A diagonal brace steadies a sprayer's fan section. This part joins the brace's lower end to a frame post. Sizes run from the axis of the brace's M10 bolt.

- Post: 40 mm square, its rear face 24 mm ahead. The brace's inner face lies 5 mm outside the post's outer face.
- The 4 mm thick brace rises rearward at 48° and carries 1.5 kN either way.
- An engine bed on rubber mounts ends 21 mm behind the axis, from 70 to 105 mm below it; its upper edge there is rounded to 10 mm. It sways, and needs 15 mm free.
- A cover's flange lies against the post's rear face, 2 mm thick, from 13 mm below the axis upward.
- The brace is removed for engine work.
- 200 a year.

A flat 5 mm plate fills the step between post and brace, so the brace lies flat on it. S235 is laser cut; there is nothing to bend.

The outline dodges two neighbours. Below the cover's foot the plate runs forward and laps the post by 32 mm over a height of 68, which gives the weld its length. Above, only a tab 37 mm wide rises round the 11 mm bolt hole, and stops 3 mm short of the cover's flange. The lower rear edge slants forward to leave the swaying engine bed its room.

The neck of the tab is the weak section. The brace pulls 4.5 mm outside the plate's middle; the vertical 1.1 kN then bends the neck with 5 N m, or 33 MPa. With in-plane bending and direct load it comes to about 55 MPa.

CAD program (CadQuery, mm):

```python
"""Brace lug. About the brace's bolt; it laps the post's side, under the foot of the cover, the skirt."""

import cadquery as cq

SKIRT_FOOT = 402
RAIL_TOP = 300
TUBE = 40
POST_Y = (1090, 1950)
BRACE_FOOT = (1046, 415)
BRACE_LUG_T = 5
BRACE_LUG_RELIEF = 15  # room for the engine bed to sway on its rubber mounts
BED_Y = (585, 1025)
CLEAR = {3: 3.4, 4: 4.5, 5: 5.5, 6: 6.6, 8: 9, 10: 11, 12: 13.5, 16: 17.5, 20: 22}


def plate(corners, t, holes=()):
    """A flat piece on z = 0 through corners (x, y); a third number rounds that corner; holes: (diameter, places)."""
    part = cq.Workplane("XY").polyline([c[:2] for c in corners]).close().extrude(t)
    for x, y, r in corners:
        if r:
            part = part.edges(cq.selectors.NearestToPointSelector((x, y, t / 2))).fillet(r)
    for d, places in holes:
        part = part.cut(cq.Workplane("XY").pushPoints(places).circle(d / 2).extrude(t))
    return part


DECK_REAR = POST_Y[0] - TUBE / 2

at = lambda y, z, r=0: (y - BRACE_FOOT[0], z - BRACE_FOOT[1], r)
rear, front, top = BED_Y[1] + 3, POST_Y[0] + TUBE / 2 - 8, BRACE_FOOT[1] + 20
corners = [
    at(rear + BRACE_LUG_RELIEF, RAIL_TOP + 30, 8),
    at(front, RAIL_TOP + 30, 4),
    at(front, SKIRT_FOOT - 4, 4),
    at(DECK_REAR - 5, SKIRT_FOOT - 4, 2),
    at(DECK_REAR - 5, top, 14),
    at(rear, top, 14),
    at(rear, SKIRT_FOOT - 4, 14),
]

result = plate(corners, BRACE_LUG_T, [(CLEAR[10], [(0, 0)])])
```
